- Finger knob for swinging a filter tray out from under a microscope's condenser.
- It stands upright on the end of the tray's arm, which is 8 mm wide with a round end. Arm and boss together are 4.5 mm thick there, and nothing should project below the boss.
- The user pushes it sideways with up to 3 N, many times a day, and finds it by touch under the stage.
- It is fitted after the tray has been painted, and should be replaceable.
- Dry indoor use, handled with bare fingers.
- Yearly quantity: 300, one on each instrument.

This is a small turned screw with a plain round head, made complete from brass bar. A thread lets it go on after painting and come off again.

The head is 5 mm across and 3 mm high, enough for a fingertip to push against, and it leaves 1.5 mm of the arm showing on each side. Its top edge is chamfered by 0.3 mm for the finger.

The M3 thread is 4.5 mm long and so ends flush with the boss. A 1.1 mm relief under the head lets it seat flat on the arm. This is the thinnest section, 2.3 mm across. With 3 N at the very top of the head it sees 3 x 4.1 / 1.19 mm³, about 10 MPa, which is little for brass. Lacquer keeps the metal bright under the fingers.

CAD program (FreeCAD, mm):

```python
"""Tray knob."""

import FreeCAD as App
import Part
from FreeCAD import Vector

PITCH = {1.6: 0.35, 2: 0.4, 2.5: 0.45, 3: 0.5, 4: 0.7, 5: 0.8, 6: 1}
RELIEF = 1.1
TRAY_T = 2.5
TRAY_BOSS = 2


def turned(*corners):
    """Revolves corners (r, z) about the z axis."""
    points = [Vector(r, 0, z) for r, z in corners]
    profile = Part.Face(Part.makePolygon(points + points[:1]))
    return profile.revolve(Vector(0, 0, 0), Vector(0, 0, 1), 360)


def threaded(d, pitch, tip, shoulder):
    """Corners of a male thread from its chamfered tip to the relief at its shoulder."""
    way, core = (1 if shoulder > tip else -1), d / 2 - 0.7 * pitch
    relief = shoulder - way * RELIEF
    return [(core, tip), (d / 2, tip + way * 0.7 * pitch), (d / 2, relief), (core, relief), (core, shoulder)]


knob = turned((0, -TRAY_T - TRAY_BOSS), *threaded(3, PITCH[3], -TRAY_T - TRAY_BOSS, 0), (2.5, 0), (2.5, 2.7), (2.2, 3), (0, 3))

result = knob
Part.show(result)
```
